A child flicks this toy propeller and it should spin on, dry, at up to about 600 rpm. We need 120,000 a year. Heights are in mm from the top of a 3 wide bar that crosses the fixed hub. On the bar stands a stiff post, 5.2 across and 11.4 high. Two barbs near its top measure 6.8 across, with flat undersides at 9.5. Round the post, a fixed rim 4.5 high has a 13.8 bore and is 16 outside. Spokes below the blades rise to 1.3 at most. A guard ring, 62.5 inside, surrounds everything and stands 8.3 high. The propeller goes on from above by hand, without tools, and must then withstand a 90 N pull.

The post and its barbs are stiff, so the propeller has to do the springing. PP suits that and also runs dry.

Six fingers, 1 mm thick, stand inside the spinner. Each is nearly a sixth of a tube, so its inner corners lie about 0.67 mm from its neutral axis, where a flat strip's would lie 0.5. Each opens 0.6 mm over the barbs, about 3 × 0.67 × 0.6 / 7.2² = 2.3% strain, then springs back beneath them. They lean inward, so a pull presses their tips against the post rather than apart. The 90 N still has to be tested.

The fingers' 5.6 mm bore turns on the post. Round them a 13.3 mm cup runs inside the fixed rim and takes sideways pushes. The cup's floor rides on the bar.

At 59.5 mm across, the propeller clears the guard by 1.5 mm. Its three blades are 11.5 mm wide and pitched 8°. Their lowest edges stay more than 1 mm above the spokes. The undersides are dished inside a 1 mm rim.

It is injection moulded in several cavities, with the parting along the blades' undersides.

The part in FreeCAD (millimetres):

```python
"""Propeller."""

import math

import FreeCAD as App
import Part
from FreeCAD import Vector

WALL = 1.5
DRAFT, ROOT_R = 1, 0.4
RIB_DRAFT = 0.5
PLAY, LEAD_IN = 0.1, 0.3
HUB_D = 16
POST_D = 5.2
POST_HEIGHT = 11.4
BARB_D = 6.8
BARB_LEVEL = 9.5
JOURNAL_D, JOURNAL_HEIGHT = 13.8, 4.5  # the hub's rim, in which the spinner runs
PROP_D, PROP_HUB_D = 59.5, 19
BLADES, BLADE_LENGTH, BLADE_WIDTH, BLADE_RIM = 3, 23, 11.5, 1
BLADE_LEVEL, BLADE_THICK, BLADE_DISH, BLADE_EDGE_R, BLADE_PITCH = 3.4, 1.9, 0.6, 1.1, 8
PROP_SKIRT, PROP_CROWN, PROP_WALL, PROP_HEIGHT = 2, 14.4, 1.2, POST_HEIGHT
PROP_CUP, PROP_MOUTH, PROP_BORE = JOURNAL_D - 0.5, BARB_D + 2 * PLAY, POST_D + 0.4
FINGERS, FINGER_THICK, FINGER_SLIT, FINGER_KNEE, FINGER_TIP = 6, 1, 0.8, 4.8, BARB_LEVEL - 0.5

ORIGIN, Z_AXIS = Vector(0, 0, 0), Vector(0, 0, 1)


def peg(d, z0, z1, draft=DRAFT):
    """A round peg that is d across at z0 and narrows toward z1 (widens, with a negative draft)."""
    height = abs(z1 - z0)
    end_r = d / 2 - height * math.tan(math.radians(draft))
    return Part.makeCone(d / 2, end_r, height, Vector(0, 0, z0), Vector(0, 0, z1 - z0))


def turned(points, rounded=(), r=0):
    """A solid of revolution about Z from (radius, z) points; the corners whose indices are in rounded get radius r."""
    points = [Vector(x, 0, z) for x, z in points]
    corners = []
    for i, p in enumerate(points):
        if i in rounded:
            a = (points[i - 1] - p).normalize()
            b = (points[(i + 1) % len(points)] - p).normalize()
            half = a.getAngle(b) / 2
            setback = r / math.tan(half)
            middle = p + (a + b).normalize() * (r / math.sin(half) - r)
            corners.append([p + a * setback, middle, p + b * setback])
        else:
            corners.append([p])
    edges = []
    for i, corner in enumerate(corners):
        edges.append(Part.LineSegment(corners[i - 1][-1], corner[0]).toShape())
        if len(corner) == 3:
            edges.append(Part.Arc(*corner).toShape())
    return Part.Face(Part.Wire(edges)).revolve(ORIGIN, Z_AXIS, 360)


BLADE_TILT = App.Rotation(Vector(1, 0, 0), BLADE_PITCH)
BLADE_PLANE = App.Placement(BLADE_TILT.multVec(Vector(0, 0, BLADE_LEVEL)), BLADE_TILT)


def blade_prism(inset, height):
    """The blade's ellipse on its pitched plane, drawn in by inset and extruded straight up."""
    x = (PROP_D - BLADE_LENGTH) / 2
    ellipse = Part.Ellipse(
        BLADE_PLANE.multVec(Vector(x - BLADE_LENGTH / 2 + inset, 0, 0)),
        BLADE_PLANE.multVec(Vector(x, -BLADE_WIDTH / 2 + inset, 0)),
        BLADE_PLANE.multVec(Vector(x, 0, 0)),
    )
    return Part.Face(Part.Wire([ellipse.toShape()])).extrude(Vector(0, 0, height))


def propeller_bore():
    """The bore clears the post's barbs at its mouth, and closes in toward the tips of the fingers."""
    mouth, bore = PROP_MOUTH / 2, PROP_BORE / 2
    wall = [(mouth + LEAD_IN, PLAY), (mouth, PLAY + 2 * LEAD_IN), (mouth - 0.05, FINGER_KNEE), (bore, FINGER_TIP - 0.4), (bore, FINGER_TIP)]
    return turned([(0, PLAY), *wall, (0, FINGER_TIP)])


blade = blade_prism(0, BLADE_THICK)
top_edges = [e for e in blade.Edges if e.CenterOfMass.z > BLADE_PLANE.Base.z + 0.75 * BLADE_THICK]
blade = blade.makeFillet(BLADE_EDGE_R, top_edges)
blade = blade.cut(blade_prism(BLADE_RIM, BLADE_DISH))

rim, crown, cup, floor = PROP_HUB_D / 2, PROP_CROWN / 2, PROP_CUP / 2, PLAY + PROP_WALL

# Spinner
dx, dz = rim - crown, PROP_HEIGHT - JOURNAL_HEIGHT
dome_r = (dx**2 + dz**2) / (2 * dx)  # the dome leaves the skirt tangentially
half = math.atan2(dz, dome_r - dx) / 2
shoulder = Vector(rim, 0, JOURNAL_HEIGHT)
dome_mid = Vector(rim - dome_r * (1 - math.cos(half)), 0, JOURNAL_HEIGHT + dome_r * math.sin(half))
dome_end = Vector(crown, 0, PROP_HEIGHT)
dome = Part.Arc(shoulder, dome_mid, dome_end).toShape()
rest = Part.makePolygon([dome_end, Vector(0, 0, PROP_HEIGHT), Vector(0, 0, PROP_SKIRT), Vector(rim, 0, PROP_SKIRT), shoulder])
propeller = Part.Face(Part.Wire([dome] + rest.Edges)).revolve(ORIGIN, Z_AXIS, 360)
propeller = propeller.multiFuse([blade.rotated(ORIGIN, Z_AXIS, i * 360 / BLADES) for i in range(BLADES)])

# The spinner is cored round a cup that runs in the hub's rim, and whose floor is the thrust face
propeller = propeller.fuse(peg(PROP_CUP, PROP_SKIRT, PLAY)).removeSplitter()
skirt, ceiling = HUB_D / 2 + 0.25, PROP_HEIGHT - 2 * WALL
coring = turned(
    [(cup, PROP_SKIRT), (skirt, PROP_SKIRT), (skirt - 0.1, JOURNAL_HEIGHT + 1), (cup + 0.9, ceiling), (cup + 0.1, ceiling)],
    rounded=(3, 4),
    r=LEAD_IN,
)
propeller = propeller.cut(coring)

# Fingers rise from the cup's floor and spring in under the post's barbs; they lean inward, so a pull closes them on the post
root, wall = PROP_MOUTH / 2 + FINGER_THICK, cup - PROP_WALL
fingers = [(PROP_BORE / 2 + FINGER_THICK, FINGER_TIP), (root - 0.1, FINGER_KNEE), (root - 0.05, floor)]
recess = turned(
    [(0, FINGER_TIP), *fingers, (wall, floor), (wall + 0.2, PROP_HEIGHT - LEAD_IN), (wall + 0.5, PROP_HEIGHT), (0, PROP_HEIGHT)],
    rounded=(3, 4),
    r=ROOT_R,
)
propeller = propeller.cut(recess)
propeller = propeller.cut(propeller_bore())

# Slits between the fingers, widening upward
x, z = root - 2.5 * FINGER_THICK, floor + ROOT_R + PLAY
low = FINGER_SLIT / 2
high = low + FINGER_TIP * math.tan(math.radians(RIB_DRAFT))
section = Part.makePolygon([
    Vector(x, -low, z),
    Vector(x, low, z),
    Vector(x, high, z + FINGER_TIP),
    Vector(x, -high, z + FINGER_TIP),
    Vector(x, -low, z),
])
slit = Part.Face(section).extrude(Vector(3 * FINGER_THICK, 0, 0))
propeller = propeller.cut([slit.rotated(ORIGIN, Z_AXIS, i * 360 / FINGERS) for i in range(FINGERS)])

result = propeller.removeSplitter()
Part.show(result)
```
